The left lower leg of our exoskeleton needs a cover for its front and back, from knee drive to ankle. Only one is made a year. From the knee axis, and in u from the inner face of the drive's flange: u outward, y back, z up.

- Drive: 112 mm across, from u 19; a 120 mm flange inboard of u 18 turns. Its lug, 64 mm wide and down to z −105, has M4 threads at u 34, y ±9, z −83.
- Beam: 64 mm wide down to z −175, then tapering to 42 at −345; outer face u 15, with M4 threads at y ±20.5, z −271.
- Side lid: edge radius 60 at the knee, half width 35 at z −100, 42 at −190 to −260, 39 at −370. It meets the cover at u 72, falling to 45 at the bottom. M3 screws in pairs at z −112, −225 and −290.
- Shin bracket: comes forward at u 15 to 41, 24 high, its centre set anywhere from z −120 to −147.
- Knee brake: under the drive, from u 54 outward, y −31 to 25, down to z −121.
- A strut and a cable leave at the bottom. Inside the cover the strut's spring and its seat reach out to u 45 and, with the toes down, up to z −168; above them only its rod and nut, within u 37, go on to −165.

It fits from outside, before the brake, the strut and the shin bracket.

A deep, waisted shape made once a year suits powder printing: PA12 with 2 mm walls. The cover is over 400 mm long, so it is drawn tilted 38°, to lie corner to corner in the printer.

The outline follows the lid's edge. Towards the beam the opening copies the beam's own taper with just under 0.5 mm to spare, so the cover slides on from outside. A 3 mm bar across the drive's lug takes two M4 screws, and two tabs on the beam take two more. Long thin walls would flap, so two 3 mm ribs tie front to back at z −128 and −166, well outboard of the beam.

The shin bracket's edges can lie anywhere from z −108 to −159. Its window in the front wall runs from −92 to −160 and is 29 mm wide. Its corners have a radius of only 2 mm, because the bracket's are square: at 8 mm they would meet once the bracket's centre is below z −144.7, and the lowest 2.3 mm of that range would be lost. The bottom is cut open for the strut and cable. Six bosses hold M3 inserts for the lid. A seam line under the knee and a sunk field on the front are 0.5 mm deep.

The part in CadQuery (millimetres):

```python
"""Left shank cover."""

import math
import cadquery as cq

SHANK = 410
CLEAR = {3: 3.4, 4: 4.5, 5: 5.5, 6: 6.6, 8: 9}  # ISO 273 medium
INSERT_L = {3: 6, 5: 8}
ROLLER_W = 8
ROLLER_U = 24
ROLLER_TOP = ROLLER_U + ROLLER_W
HOUSING_D = 112
LUG_W = 64
LUG_END = 105
LUG_R = 8
LUG_TOP = 34
LUG_ROOT_R = 30
LUG_COVER_X, LUG_COVER_Y = 83, 9
BEAM_TOP, BEAM_HEAD_END = -62, -106
SHANK_OUT = 15
CHEEK_HALF = 14
SHANK_EDGE = [(LUG_W / 2, BEAM_TOP), (LUG_W / 2, -175), (21, -345), (CHEEK_HALF, -378), (CHEEK_HALF, -SHANK)]
SHANK_TAB_Y = 20.5
ANKLE_TRUNNION = 139
SHIN_W = 26
SHIN_WINDOW = (-92, -160)
COVER_R = 60
COVER_WALL = 2
COVER_U = 20
COVER_GAP = 0.5
COVER_OPENING = 60
TAB_T = 3
TAB_W = 10
LID_SCREW_IN = 7.5
LID_BOSS_D = 13
LINE_W, LINE_DEEP, COVER_RIM, KNEE_SEAM_Z = 1, 0.5, 4, -62  # sunk lines: along the lid, and under the knee's drum
SHANK_PANEL, SHANK_PANEL_AT = (10, 44), (50, -147)  # a sunk field beside the left shin bracket
ASLANT = 38  # long covers are printed corner to corner
SHANK_COVER = dict(flank=[(COVER_R, 0), (35, -49), (35, -100), (42, -190), (42, -260), (39, -370)],
                   inner=[(COVER_U, -54), (0, -68), (-6, -235), (-10, -374)],
                   side=[(-370, 45, 51), (-240, 57, 73), (-125, 65, 90), (-60, 71, 98), (0, 72, 102), (COVER_R, 72, 102)],
                   screws=(-112, -225, -290), ribs=((46, -128), (44, -166)))


def polar(radius, degrees):
    return radius * math.cos(math.radians(degrees)), radius * math.sin(math.radians(degrees))


def rounded(wire, corners):
    """The face in a wire that looks along x, its corners rounded as given by ((y, z), radius)."""
    face = cq.Face.makeFromWires(wire)
    for (y, z), radius in corners:
        vertex = min(face.Vertices(), key=lambda v: math.hypot(v.Y - y, v.Z - z))
        face = face.fillet2D(radius, [vertex])
    return face


def eased(rows, x):
    """The row at x, on curves that pass through the given rows and never overshoot them."""
    rates = [[(v - u) / (b[0] - a[0]) for u, v in zip(a, b)] for a, b in zip(rows, rows[1:])]
    slopes = [rates[0], *([2 * p * q / (p + q) if p * q > 0 else 0 for p, q in zip(a, b)] for a, b in zip(rates, rates[1:])), rates[-1]]
    k = min(max(sum(r[0] <= x for r in rows) - 1, 0), len(rows) - 2)
    h = rows[k + 1][0] - rows[k][0]
    t = (x - rows[k][0]) / h
    return [(1 + 2 * t) * (1 - t) ** 2 * a + t * (1 - t) ** 2 * h * p + t * t * (3 - 2 * t) * b + t * t * (t - 1) * h * q
            for a, b, p, q in zip(rows[k], rows[k + 1], slopes[k], slopes[k + 1])]


def spread(first, last, count):
    return [first + (last - first) * k / (count - 1) for k in range(count)]


def housing(grow=0):
    """The ring, and the lug that blends into it."""
    lug = (
        cq.Workplane("YZ")
        .center(0, -LUG_END / 2)
        .rect(LUG_W + 2 * grow, LUG_END)
        .extrude(ROLLER_TOP)
        .edges("|X and <Z")
        .fillet(LUG_R)
    )
    return (
        cq.Workplane("YZ")
        .circle(HOUSING_D / 2 + grow)
        .extrude(ROLLER_TOP)
        .union(lug)
        .edges("|X")
        .filter(lambda e: -HOUSING_D / 2 < e.Center().z < -1)
        .fillet(LUG_ROOT_R - grow)
    )


SHANK_TRUNNION = (0, ANKLE_TRUNNION - SHANK)
SHANK_TAB_SCREWS = [(y, SHANK_TRUNNION[1]) for y in (-SHANK_TAB_Y, SHANK_TAB_Y)]
BRIDGE_TAB_SCREWS = [(y, -LUG_COVER_X) for y in (-LUG_COVER_Y, LUG_COVER_Y)]


def shank_side(grow=0):
    half = [(y + grow, z) for y, z in SHANK_EDGE]
    wire = (
        cq.Workplane("YZ", origin=(SHANK_OUT, 0, 0))
        .polyline(half + [(-y, z) for y, z in half[::-1]])
        .close()
        .val()
    )
    return rounded(wire, [((way * y, z), 30) for way in (1, -1) for y, z in half[1:4]])


def flank(cover, inset=0):
    """Half a cover's side view as (y, z): over the drum, then down the leg."""
    radius = COVER_R - inset
    points = [(y - inset, z) for y, z in cover["flank"]]
    points[-1] = (points[-1][0], points[-1][1] + inset)
    neck = points[1][0]  # a neck under the drum
    points[:2] = [(neck, -math.sqrt(radius ** 2 - neck ** 2))]
    wire = (
        cq.Workplane("YZ", origin=(-2 * COVER_R, 0, 0))
        .moveTo(0, radius)
        .threePointArc(polar(radius, 45), points[0])
        .polyline([*points[1:], (0, points[-1][1])], includeCurrent=True)
        .close()
        .val()
    )
    return rounded(wire, zip(points[:-1], (20 + inset, 200, 200, 20 + inset)))


def flank_points(cover, inset, count):
    """Points at even steps on the flank, from the bottom up, as (z, y)."""
    edges = [e for e in flank(cover, inset).Edges() if e.Center().y > 0.1]
    wire = cq.Wire.assembleEdges(sorted(edges, key=lambda e: e.Center().z)[1:])
    ends = (0.015, 1) if wire.positionAt(0).z > 0 else (0.985, 0)
    return sorted((p.z, p.y) for p in wire.positions(spread(*ends, count)))


def half_depth(cover, z):
    return eased(flank_points(cover, 0, 60), z)[1]


def side_body(cover, inset=0):
    """The whole side view, carried across the cover."""
    half = cq.Workplane("YZ").add(flank(cover, inset)).extrude(4 * COVER_R)
    return half.union(half.mirror("XZ"))


def front_body(cover, inner, seam):
    """Between the inner edge and the seam, each moved outward by so much."""
    rows = cover["side"]
    top, bottom = COVER_R + 5, rows[0][0] - 4
    edge = [(eased(rows, z)[1] + seam, z) for z in spread(bottom, top, 16)]
    return (
        cq.Workplane("XZ", origin=(0, 2 * COVER_R, 0))
        .spline(edge)
        .polyline([(COVER_U + inner, top), *[(u + inner, z) for u, z in cover["inner"]]], includeCurrent=True)
        .close()
        .extrude(4 * COVER_R)
    )


def lid_screws(cover):
    """Where the side lid bears on its cover."""
    return [(eased(cover["side"], z)[1] - 1, way * (half_depth(cover, z) - LID_SCREW_IN), z)
            for z in cover["screws"] for way in (-1, 1)]


def cover_skin(cover, front):
    """What a sunk line or field takes off a cover: its front view, carried through the walls."""
    return front.cut(side_body(cover, LINE_DEEP))


def tab(x, y, z, length, width, height):
    """A block that starts at x and is centred on y and z."""
    return cq.Workplane().box(length, width, height, centered=(False, True, True)).translate((x, y, z))


def cover_band(cover, beam, tab_u, tab_screws):
    """Front and back walls round drive and beam, open to the lid; beam is the opening that the beam fills."""

    def body(inset, inner, seam):
        return side_body(cover, inset).intersect(front_body(cover, inner, seam))

    room = body(COVER_WALL, COVER_WALL, 5).cut(tab(LUG_TOP, 0, -LUG_COVER_X, TAB_T, 2 * COVER_R, TAB_W))
    for y, z in tab_screws:
        room = room.cut(tab(tab_u, y + math.copysign(COVER_R / 2 - 4, y), z, TAB_T, COVER_R, TAB_W))
    for u, z in cover["ribs"]:
        room = room.cut(tab(u, 0, z, COVER_R, 2 * COVER_R, TAB_T))

    lid_line = front_body(cover, 0, -COVER_RIM).cut(front_body(cover, -COVER_RIM, -COVER_RIM - LINE_W))
    drum = (
        cq.Workplane("YZ", origin=(COVER_U + COVER_WALL + 1, 0, 0))
        .circle(COVER_R - COVER_WALL - 0.1)
        .extrude(-2 * COVER_WALL)
    )
    opening = (
        cq.Workplane("YZ")
        .polyline([(0, 0), polar(2 * COVER_R, 90 - COVER_OPENING / 2), polar(2 * COVER_R, 90 + COVER_OPENING / 2)])
        .close()
        .extrude(2 * COVER_R)
    )
    band = (
        body(0, 0, 0)
        .cut(room)
        .cut(beam)
        .cut(housing(COVER_GAP - 0.1))
        .cut(cover_skin(cover, lid_line))
        .cut(drum)
        .cut(opening)
    )

    screws = lid_screws(cover)
    for place in screws:
        band = band.union(cq.Workplane("YZ", origin=place).circle(LID_BOSS_D / 2).extrude(-11))
    for place in screws:
        band = band.cut(cq.Workplane("YZ", origin=place).circle(4 / 2).extrude(-(INSERT_L[3] + 1.5)))
    for x, points in ((LUG_TOP, BRIDGE_TAB_SCREWS), (tab_u, tab_screws)):
        band = band.cut(cq.Workplane("YZ", origin=(x, 0, 0)).pushPoints(points).circle(CLEAR[4] / 2).extrude(TAB_T))
    return band


def shank_band():
    beam = (
        cq.Workplane("YZ")
        .add(shank_side(COVER_GAP - 0.05))
        .extrude(-COVER_R)
        .union(tab(LUG_TOP - 2 * COVER_R, 0, BEAM_HEAD_END / 2, 2 * COVER_R, LUG_W + 2 * COVER_GAP - 0.1, -BEAM_HEAD_END))
    )
    window = (
        cq.Workplane("XZ")
        .center(SHANK_OUT + SHIN_W / 2, sum(SHIN_WINDOW) / 2)
        .rect(SHIN_W + 3, SHIN_WINDOW[0] - SHIN_WINDOW[1])  # the bracket's corners are square
        .extrude(COVER_R)
        .edges("|Y")
        .fillet(2)
    )
    # the end is open for the strut and the sole's cable
    end_y, end_z = SHANK_COVER["flank"][-1]
    end = tab(-3, 0, end_z, COVER_R, 2 * (end_y - COVER_WALL), 2 * COVER_WALL + 1)
    seam = cq.Workplane().box(3 * COVER_R, 4 * COVER_R, LINE_W).translate((0, 0, KNEE_SEAM_Z))
    return (
        cover_band(SHANK_COVER, beam, SHANK_OUT, SHANK_TAB_SCREWS)
        .cut(window)
        .cut(end)
        .cut(cover_skin(SHANK_COVER, seam))
    )


panel = (
    cq.Workplane("XZ")
    .center(*SHANK_PANEL_AT)
    .rect(*SHANK_PANEL)
    .extrude(2 * COVER_R)
    .edges("|Y")
    .fillet(2)
)
cover = shank_band().cut(cover_skin(SHANK_COVER, panel))

result = cover.rotate((0, 0, 0), (1, 0, 0), ASLANT)
```
